- Braces a thin steel shelf that holds the end of a dust bellows on a robot's column. There are two shelves, one low and one high, with a brace near each end.
- Datum: the corner between column face and shelf, on the side away from the bellows.
- The shelf is 6 mm thick, 350 mm wide and stands out 68 mm. Slots for chains weaken it from 69 to 101 mm each side of the middle. The brace stands at 155 mm.
- At the upper shelf only 54 mm is free along the column.
- Load: a fitter leaning on the shelf's front edge, 500 N.
- Indoors, dusty.
- 600 a year.

A triangle in the corner is the least steel that stops the shelf from folding. I cut it by laser from 6 mm S235, the shelf's own thickness.

**Along the shelf, 50 mm.** It ends 18 mm behind the front edge, out of the way of hands.

**Along the column, 40 mm.** That fits the 54 mm at the upper shelf with 14 mm to spare. The lean of 500 N at 68 mm makes 34 N m. On a 6 × 40 mm root that is 34,000/1,600 = 21 MPa, even if the shelf itself helps with nothing.

**Blunt tips, 6 mm.** A sharp point would burn away under the weld; a 6 mm nose lets the bead run round the end.

The outline has no handed features, so turning the plate over serves left and right, top and bottom.

CAD program (build123d, mm):

```python
"""Shelf gusset."""

from functools import cache
from build123d import *

SHELF_T = 6
GUSSET_L = 50
GUSSET_H = 40


def outline(points, plane=Plane.XY):
    """A closed sketch through (x, y), or (x, y, radius) for a round corner."""
    area = sum(a[0] * b[1] - a[1] * b[0] for a, b in zip(points, points[1:] + points[:1]))
    with BuildSketch(plane) as sketch:
        Polygon(*[p[:2] for p in (points if area > 0 else points[::-1])], align=None)
        for x, y, radius in (p for p in points if len(p) > 2):
            fillet(sketch.vertices().sort_by_distance((x, y, 0))[0], radius)
    return sketch.sketch


@cache
def make_shelf_gusset():
    with BuildPart() as part:
        extrude(outline([(0, 0), (GUSSET_L, 0), (GUSSET_L, 6), (6, GUSSET_H), (0, GUSSET_H)]), SHELF_T)
    return part.part


result = make_shelf_gusset()
```
